A robot's upper arm needs a cover over its motors and belts. Datum: elbow axis, x toward the tool, z = 0 at the frame's rim; mm.
- Frame outline at the rim: radius 44.5 about x −46, radius 45 about x 235, up to 110 wide between. M4 threads at (−94, 0), (43, ±58.5), (190, ±54).
- Motors reach z 115. A port plate's top lies at z 121.5, with M4 screws at (50, ±27), (111, ±27); its ports need x 55 to 106, y ±31.
- A cable sleeve, 65 across, stands on the elbow axis; the cover must lift off over it, and over the conduit's bend on top of it, which is up to 54 across and turns off sideways.
- A lamp, 30 across, stands at x 128.
- A tool shaft at x 235 carries a 40 mm collar, which moves down inside the cover, its underside from z 221 to z 51. A guard cuts the motor power; a button frees the shaft's brake for moving it by hand, and the shaft, with up to 5 kg on it, can then drop.
- Indoors, near electrical parts, no wires attached.
- 1,200 a year.

A light, closed shell of this size, 1,200 times a year, is a moulding. Near motors and wiring it is flame-retardant ABS.

The shell follows the frame's outline with 2.5 mm walls that lean 1°, so it leaves a plain two-plate mould upward. A small step near the rim makes it flush with the frame. The roof's underside lies on the port plate at z 121.5, which clears the motors by 6.5 mm and lets four screws hold the roof down without bending it.

Five ears, 2.8 mm thick, take the rim screws. Their flanks spread into the wall.

The roof opens for the ports and the lamp. The hole over the elbow is 66.5 mm, so the cover slips over the sleeve and then, tilted, round the conduit's bend. Round the tool shaft, a chimney rises to z 161. Its bore of about 52 mm leaves 6 mm all round the moving collar. The collar comes down from 60 mm above the chimney's rim and can catch a finger there. The guard keeps hands away while the motors have power; for work with the brake freed, when the load can pull the collar down by itself, the roof carries a hand-pinch warning label between lamp and chimney, which also says to hold the shaft before pressing the button. It is a self-adhesive polyester label, 40 by 70 mm. A recess 0.3 mm deep sets its place and shields its edges, and leaves 2.2 mm of roof. The label only warns: the gap can still catch a finger.

The gate sits at the tip of one ear, away from the visible walls.

The model, in CadQuery:

```python
"""Arm cover. Heights are from the robot's table: the brief's z = 0 is z = 420 here. COLLAR_D and COLLAR_TOP are the chimney's."""

import math
import cadquery as cq

LINK_2 = 235


def polar(d, angle, x=0):
    return x + d / 2 * math.cos(math.radians(angle)), d / 2 * math.sin(math.radians(angle))


def pairs(*spots):
    return [(x, way * y) for x, y in spots for way in (1, -1)]


def lean(height, degrees):
    return height * math.tan(math.radians(degrees))


DRAFT = 1
TAIL_X, TAIL_R, NOSE_R, NOSE_ANGLE = -46, 43.5, 44, 82
WAIST = [(-31, 43.5), (-20, 45.2), (-5, 49), (15, 52), (45, 53.8), (85, 54), (157, 52), (200, 48.5)]
SEAM_Z = 420
COVER_TOP = 544
COVER_WALL = 2.5
LIP = (1, 2)
EAR_R, EAR_T, EAR_FLARE, EARS = 5, 2.8, 35, [(-94, 0), *pairs((43, 58.5), (190, 54))]
COLLAR_D, COLLAR_TOP = 57, 581
USER_X, USER_WINDOW = 80.5, (51, 62)
USER_TAPS = pairs((50, 27), (111, 27))
LAMP_X = 128
LAMP_D = 30
COVER_PLAY = 1.5
SLEEVE_D = 65
LABEL_X, LABEL_RECESS, LABEL_DEPTH = 176, (41, 71), 0.3  # for the hand-pinch warning label, 40 x 70, between lamp and chimney
COVER_HOLE_D = 5


def drafted(shape, levels):
    """A body through (z, inset) of one outline."""
    return cq.Workplane(obj=cq.Solid.makeLoft([shape(z, inset) for z, inset in levels], True))


def post(spot, d, levels):
    """A round boss or well through (z, inset)."""
    outside = [(d / 2 - inset, z) for z, inset in levels]
    return (
        cq.Workplane("XZ", origin=(*spot, 0))
        .polyline([*outside, (0, levels[-1][0]), (0, levels[0][0])])
        .close()
        .revolve(360, (0, 0), (0, 1))
    )


def eased(z, inset, r):
    """Levels that round a top edge at z with radius r."""
    return [(z - r * (1 - math.sin(a)), inset + r * (1 - math.cos(a))) for a in (0, math.pi / 6, math.pi / 3, math.pi / 2)]


def arm_plan(z, inset):
    """The outline that frame and cover share: round tail, sides that swell past the elbow, round nose."""
    tail, nose = TAIL_R - inset, NOSE_R - inset
    x, y = polar(2 * nose, NOSE_ANGLE, LINK_2)
    slope = (x - LINK_2) / y
    side = [(u, v - inset) for u, v in WAIST] + [(x, y)]
    return (
        cq.Workplane("XY", origin=(0, 0, z))
        .moveTo(TAIL_X, tail)
        .threePointArc((TAIL_X - tail, 0), (TAIL_X, -tail))
        .spline([(u, -v) for u, v in side], tangents=[(1, 0), (1, slope)], includeCurrent=True)
        .threePointArc((LINK_2 + nose, 0), (x, y))
        .moveTo(TAIL_X, tail)
        .spline(side, tangents=[(1, 0), (1, -slope)], includeCurrent=True)
        .wire()
        .val()
    )


def ear(spot, levels):
    """A boss for a cover screw, whose flanks spread into the wall, through (z, inset)."""
    way = cq.Vector(spot[0] - min(max(spot[0], TAIL_X), LINK_2), spot[1], 0).normalized()
    length = 11

    def plan(z, inset):
        r = EAR_R - inset
        x, y = polar(2 * r, 90 - EAR_FLARE)
        root = y + lean(length + x, EAR_FLARE)
        return (
            cq.Workplane(cq.Plane(origin=(*spot, z), xDir=way, normal=(0, 0, 1)))
            .moveTo(x, -y)
            .threePointArc((r, 0), (x, y))
            .lineTo(-length, root)
            .lineTo(-length, -root)
            .close()
            .val()
        )

    return drafted(plan, levels)


def user_window(z, inset):
    outline = (
        cq.Workplane("XY", origin=(USER_X, 0, z))
        .rect(USER_WINDOW[0] - 2 * inset, USER_WINDOW[1] - 2 * inset)
        .val()
    )
    return outline.fillet2D(3, outline.Vertices())


def cover_taper(z):
    return lean(z - SEAM_Z, DRAFT)


def cover_outside():
    skin = drafted(arm_plan, [(SEAM_Z, -LIP[0]), (SEAM_Z + LIP[1], 0.1 - LIP[0]), (SEAM_Z + LIP[1] + 0.5, 0), *eased(COVER_TOP, cover_taper(COVER_TOP - 3), 3)])
    for at in EARS:
        skin = skin.union(ear(at, [(SEAM_Z, 0), (SEAM_Z + EAR_T, 0.1)]))
    return skin.union(post((LINK_2, 0), COLLAR_D, [(COVER_TOP - 1, -1.6), (COVER_TOP, -1.6), (COVER_TOP + 0.4, -0.7), (COVER_TOP + 1.3, -0.3), (COLLAR_TOP - 0.6, 0.3), (COLLAR_TOP, 0.9)]))


def cover_room():
    """The hollow, with the chimney's bore and the openings in the roof."""
    roof = COVER_TOP - COVER_WALL
    through = [(roof - 1, -0.1), (COVER_TOP, 0)]
    room = (
        drafted(arm_plan, [(SEAM_Z, COVER_WALL), *eased(roof, COVER_WALL + cover_taper(roof), 1.2)])
        .union(post((LINK_2, 0), COLLAR_D - 2 * COVER_WALL, [(roof - 1, -0.3), (COLLAR_TOP, 0.3)]))
        .union(post((0, 0), SLEEVE_D + COVER_PLAY, through))
        .union(post((LAMP_X, 0), LAMP_D + 1, through))
        .union(drafted(user_window, through))
    )
    for spot in USER_TAPS:
        room = room.union(post(spot, COVER_HOLE_D, through))
    return room


cover_holes = (
    cq.Workplane("XY", origin=(0, 0, SEAM_Z + EAR_T))
    .pushPoints(EARS)
    .circle(COVER_HOLE_D / 2)
    .extrude(-EAR_T)
)
label_recess = (
    cq.Workplane("XY", origin=(LABEL_X, 0, COVER_TOP))
    .rect(*LABEL_RECESS)
    .extrude(-LABEL_DEPTH)
    .edges("|Z")
    .fillet(2)
)

result = cover_outside().cut(cover_room()).cut(cover_holes).cut(label_recess)
```
